The top half of a drone's body covers its electronics and carries no flight load. Datum: x from the centre plane, y aft from the middle of the rotors, z up from the ground.

- Meets the lower half in a shallow V through the arm axes: z 400 at the centre, rising 3.9° to each side.
- Ends at separate top covers: z 420 at the nose, climbing to 493 from y −55 aft.
- Closes over four 25 mm arms that start on the centre plane at y ±60, lie 40° from the x axis and rise 3°. Clips with 36.8 mm cups hold both halves together, 133 mm (front) and 199 mm (rear) along the arms.
- Clears a frame that reaches x ±72 at y ±94, z 424.
- Takes a 19 mm button at (76, −66, 457) and a 6 mm gauge stem at (75, −14, 467).
- Passes four 5.7 mm screw heads, which seat behind the skin at y 64 and 98, z 486, and a mast's two M3 screws (x ±11) and cable at the tail, z 482.
- Sun and light rain; 100 a year.

With no load to carry, this is a fairing, and at 100 a year a forming tool costs far less than an injection mould. I thermoform it in ASA, which stands sun and rain, with a 1.2 mm wall.

Forming sets the shape. The body is widest, 160 mm, where the halves meet, and narrows steadily upward, so the shell lifts off its tool. The V through the arm axes splits each arm root in half, so the roots don't undercut either.

The roots taper to 36 mm at their mouths, which leaves 0.8 mm in the clips' cups. Blends of 20 mm join them to the body, because a sheet thins in sharp corners.

The seam to the covers, the arm mouths and the parting edge are trimmed after forming, and the holes drilled in a jig. The cover screws get 6.5 mm holes, so their heads pass the skin and don't clamp it. The button's hole is 19.5 mm.

The part in CadQuery (millimetres):

```python
"""Upper hull."""

import math
import cadquery as cq

WHEELBASE = 1060
MOTOR_XY = WHEELBASE / 2 / math.sqrt(2)
MOTOR_Z = 426  # height of an arm's axis under its motor
ARM_ANGLE, DIHEDRAL = 40, 3  # from the x axis; above the horizontal
ARM_LENGTH = MOTOR_XY / math.cos(math.radians(ARM_ANGLE)) / math.cos(math.radians(DIHEDRAL))  # from the centre plane
HEADINGS = [-ARM_ANGLE, 180 + ARM_ANGLE, 180 - ARM_ANGLE, ARM_ANGLE]
FRONT_HINGE, REAR_HINGE = 191, 257  # stations of the folds along the arms
M3_CLEAR = 3.4
WALL = 1.2
BELLY = 338
HULL_ROWS = [(BELLY, 52, -165, 112), (342, 59, -175, 126), (353, 66, -183, 149), (378, 75, -190, 178), (400, 79.5, -192, 186), (406, 80, -191.5, 185.8), (422, 79.2, -189, 185.2),
             (442, 77.8, -182, 184.5), (464, 75, -165, 183.5), (482, 71, -140, 182), (495, 66, -110, 178), (503, 60, -86, 171)]
HULL_FULLNESS = 4  # exponent of the superellipse
SEAM = [(-200, 417), (-176, 423), (-152, 462), (-110, 485), (-55, 493), (220, 493)]  # (y, z) where the covers meet the hull
SEAM_BLEND = 45
ROOT_D, ROOT_BASE_D, ROOT_BLEND, ROOT_START = 36, 46, 20, 50
PARTING_Z = MOTOR_Z - ARM_LENGTH * math.sin(math.radians(DIHEDRAL))  # where the hull's halves meet at nose and tail
HULL_BOX = (-200, 200), (-230, 240), (BELLY - 25, 525)
BUTTON_AT = (75.6, -66, 457)
BUTTON_SLOPE = (1, -0.03, 0.16)
BUTTON_D = 19
GAUGE_AT = (74.5, -14, 467)
GAUGE_LEAN = 10.5
GAUGE_STEM = (6, 6)
COVER_SCREW_X = 66
COVER_SCREW_Y = (64, 98)
COVER_SCREW_Z = 486
COVER_SINK = 6.5
TAIL_FACE = 182
MAST_SCREW = (11, 482)
MAST_WAY = 5
ROOT_FLANGE = 17
CLIP_L = 41


def at(origin, z_dir, x_dir=None):
    """A place whose z axis points along z_dir."""
    return cq.Location(cq.Plane(origin, x_dir or ((0, 1, 0) if abs(z_dir[0]) > 0.5 else (1, 0, 0)), z_dir))


def turn(axis, angle):
    """A turn about an axis through the origin."""
    return cq.Location((0, 0, 0), axis, angle)


DOWN = (0, 0, -1)
LEFT = (1, 0, 0)
AFT = (0, 1, 0)
STATIONS = [FRONT_HINGE, FRONT_HINGE, REAR_HINGE, REAR_HINGE]
MOTORS = [cq.Location((math.copysign(MOTOR_XY, math.cos(math.radians(h))), math.copysign(MOTOR_XY, math.sin(math.radians(h))), MOTOR_Z))
          * turn((0, 0, 1), h) * turn((0, 1, 0), -DIHEDRAL) for h in HEADINGS]
ARMS = [motor * cq.Location((-ARM_LENGTH, 0, 0)) for motor in MOTORS]
ROOT_ENDS = [s - ROOT_FLANGE - CLIP_L for s in STATIONS]
BUTTON = at(BUTTON_AT, BUTTON_SLOPE, (-BUTTON_SLOPE[1], 1, 0))
GAUGE = cq.Location(GAUGE_AT) * turn((0, 1, 0), -GAUGE_LEAN) * at((0, 0, 0), LEFT)
COVER_SCREWS = [at((side * COVER_SCREW_X, y, COVER_SCREW_Z), (side, 0, 0)) for side in (1, -1) for y in COVER_SCREW_Y]
MAST_SCREWS = [at((side * MAST_SCREW[0], TAIL_FACE, MAST_SCREW[1]), AFT) for side in (1, -1)]
MAST_FOOT_AT = at((0, TAIL_FACE, MAST_SCREW[1]), AFT)
SIDE_HOLES = [(BUTTON, BUTTON_D + 0.5), (GAUGE, GAUGE_STEM[0] + 0.2), *((screw, COVER_SINK) for screw in COVER_SCREWS),
              (MAST_FOOT_AT, MAST_WAY), *((screw, M3_CLEAR) for screw in MAST_SCREWS)]


def rod(place, d, length):
    """A cylinder that starts at a place and runs along its z."""
    return cq.Solid.makeCylinder(d / 2, length).moved(place)


def evenly(rows, count):
    """Rows at even steps, on curves that pass through the given ones and never overshoot them."""
    steps = [math.hypot(b[0] - a[0], max(abs(v - u) for u, v in zip(a[1:3], b[1:3]))) for a, b in zip(rows, rows[1:])]
    rates = [[(v - u) / h for u, v in zip(a, b)] for a, b, h in zip(rows, rows[1:], steps)]
    slopes = [rates[0], *([2 * p * q / (p + q) if p * q > 0 else 0 for p, q in zip(a, b)] for a, b in zip(rates, rates[1:])), rates[-1]]
    out = []
    for i in range(count):
        s, k = i * sum(steps) / (count - 1), 0
        while k < len(steps) - 1 and s > steps[k]:
            s, k = s - steps[k], k + 1
        t, h = s / steps[k], steps[k]
        out.append([(1 + 2 * t) * (1 - t) ** 2 * a + t * (1 - t) ** 2 * h * p + t * t * (3 - 2 * t) * b + t * t * (t - 1) * h * q
                    for a, b, p, q in zip(rows[k], rows[k + 1], slopes[k], slopes[k + 1])])
    return out


def hull_plan(z, half, nose, tail):
    """The fuselage's outline at one height: a superellipse in a left and a right half."""
    turns = [math.pi * k / 14 for k in range(15)]
    reach = [(abs(math.sin(t)) ** HULL_FULLNESS + abs(math.cos(t)) ** HULL_FULLNESS) ** (-1 / HULL_FULLNESS) for t in turns]
    points = [(half * r * math.sin(t), (nose + tail) / 2 - (tail - nose) / 2 * r * math.cos(t)) for t, r in zip(turns, reach)]
    lead = half * turns[1]
    return cq.Wire.assembleEdges([
        cq.Edge.makeSpline([cq.Vector(side * x, y, z) for x, y in points],
                           tangents=[cq.Vector(side * lead, 0, 0), cq.Vector(-side * lead, 0, 0)],
                           parameters=list(range(15)), scale=False)
        for side in (1, -1)])


def hull_body(wall=0.0):
    """The fuselage without its arm roots; with a wall, the room inside it."""
    rows = evenly(HULL_ROWS, 25)
    inner = []
    for k, row in enumerate(rows):
        a, b = rows[max(k - 1, 0)], rows[min(k + 1, len(rows) - 1)]
        slant = [math.hypot(1, (b[i] - a[i]) / (b[0] - a[0])) for i in (1, 2, 3)]
        inner.append((row[0], row[1] - wall * slant[0], row[2] + wall * slant[1], row[3] - wall * slant[2]))
    body = cq.Workplane(obj=cq.Solid.makeLoft([hull_plan(*row) for row in inner]))
    if wall:
        height = HULL_ROWS[-1][0] - BELLY - 2 * wall
        body = body.intersect(cq.Workplane(origin=(0, 0, BELLY + wall)).box(198, 440, height, centered=(True, True, False)))
    return body


def arm_root(k, wall=0.0):
    """The tapered root of an arm; with a wall, the room inside it."""
    start = ROOT_START + wall
    length = ROOT_ENDS[k] - start
    base = ROOT_D + (ROOT_BASE_D - ROOT_D) * length / (ROOT_ENDS[k] - ROOT_START)
    return cq.Solid.makeCone(base / 2 - wall, ROOT_D / 2 - wall, length).moved(ARMS[k] * at((start, 0, 0), LEFT, DOWN))


def fuselage(wall=0.0):
    """The fuselage with its four arm roots blended in; with a wall, the room inside it."""
    body = hull_body(wall)
    for k in range(4):
        body = body.union(arm_root(k, wall))
    return body.faces("%CONE").edges("%BSPLINE").fillet(ROOT_BLEND + wall)


def below_parting():
    """The hull's halves meet in a shallow V that holds the axes of all four arms."""
    (_, half), (front, rear), (bottom, _) = HULL_BOX
    edge = PARTING_Z + half * math.tan(math.radians(DIHEDRAL)) / math.cos(math.radians(ARM_ANGLE))
    return (
        cq.Workplane("XZ", origin=(0, front, 0))
        .polyline([(0, PARTING_Z), (half, edge), (half, bottom), (-half, bottom), (-half, edge)])
        .close()
        .extrude(front - rear)
    )


def above_seam():
    profile = (
        cq.Sketch()
        .polygon([*SEAM, (SEAM[-1][0], 560), (SEAM[0][0], 560), SEAM[0]])
        .vertices(cq.selectors.BoxSelector((-190, 400, -1), (0, 500, 1)))
        .fillet(SEAM_BLEND)
    )
    return cq.Workplane("YZ").placeSketch(profile).extrude(110, both=True)


hull = fuselage().cut(above_seam()).cut(below_parting()).cut(fuselage(WALL))
for place, d in SIDE_HOLES:
    hull = hull.cut(rod(place * cq.Location((0, 0, -4)), d, 12))

result = hull
```
